Two of these hold the foot of a hydraulic ram on the front face of an engine hoist's post, 8,000 a year in all. The ram's eye is up to 36 mm wide and turns on a 20 mm bolt, 70 mm in front of the face; the lugs stand 38 mm apart, and both must stay within the post's 70 mm width. The post's corners are rounded to 9 mm, so the flat of its face is 52 mm wide. The ram pushes down with up to 91 kN at rated load, shared by the pair, within 13° of the post's length.

Each lug is a short bracket with 46 kN at 70 mm from its root, or 3.2 kN·m. Since the push is always downward, the depth goes below the bolt: the top edge is square to the post and the lower edge slopes away at 41°, to a root 112 mm deep, of which the rounded corners leave 106 mm against the post. With 12 mm of S355 plate that root has 22 cm³ and sees 143 MPa.

The tip is a 22 mm radius around the 20.5 mm hole, which leaves just under 12 mm of steel all round. Bearing on the bolt is 46 kN / (20 x 12) = 190 MPa.

Two 12 mm lugs, 38 mm apart, take 62 mm of the post's 70, which leaves 4 mm on each side. But the flat is only 52 mm wide, so the outer 5 mm of each root stands over the post's rounded corner, with a gap that grows to 1.5 mm, and a plain fillet weld there would be too thin. So the root has a 6 mm bevel at 45° along its outer side, to be filled with weld, and the 6 mm of root that remain stand wholly on the flat. With a fillet of 5 mm throat along the inner side, that makes 11 mm of weld, which sees 156 MPa. The bevel makes the pair a left and a right, 4,000 a year of each, milled from the same blank on one side or the other. The model below is one of them, and the other is its mirror image. The outline is laser cut, and the hole is wider than the plate is thick.

CAD program (FreeCAD, mm):

```python
"""Foot lug, one of a mirrored pair. The origin is on the bolt's axis, at the plate's inner side; x runs to the post's face, y up the post, z outward."""

from math import radians, tan

import FreeCAD as App
import Part
from FreeCAD import Vector

PIVOT_HOLE = 20.5
LUG_T = 12
LUG_REACH = 70
LUG_R = 22
LUG_ANGLE = 41
ROOT_BEVEL = 6  # at 45 degrees, filled with weld


def tan_d(angle):
    return tan(radians(angle))


def prism(points, direction):
    return Part.Face(Part.makePolygon(points + points[:1])).extrude(direction)


def upright_edges(shape, x):
    return [
        e for e in shape.Edges
        if e.BoundBox.ZLength > LUG_T / 2
        and all(abs(v.X - x) < 1e-4 for v in e.Vertexes)
    ]


apex = LUG_R / tan_d(LUG_ANGLE / 2)
lug = prism(
    [
        Vector(-apex, LUG_R, 0),
        Vector(LUG_REACH, LUG_R - (LUG_REACH + apex) * tan_d(LUG_ANGLE), 0),
        Vector(LUG_REACH, LUG_R, 0),
    ],
    Vector(0, 0, LUG_T),
)
lug = lug.makeFillet(LUG_R, upright_edges(lug, -apex))
lug = lug.makeFillet(2, upright_edges(lug, LUG_REACH))
lug = lug.cut(Part.makeCylinder(PIVOT_HOLE / 2, LUG_T + 2, Vector(0, 0, -1)))

# The outer side of the root stands over the post's rounded corner, so it is bevelled for the weld
bevel = prism(
    [
        Vector(LUG_REACH - ROOT_BEVEL - 1, 2 * LUG_REACH, LUG_T + 1),
        Vector(LUG_REACH + 1, 2 * LUG_REACH, LUG_T - ROOT_BEVEL - 1),
        Vector(LUG_REACH + 1, 2 * LUG_REACH, LUG_T + 1),
    ],
    Vector(0, -4 * LUG_REACH, 0),
)

result = lug.cut(bevel)
Part.show(result)
```
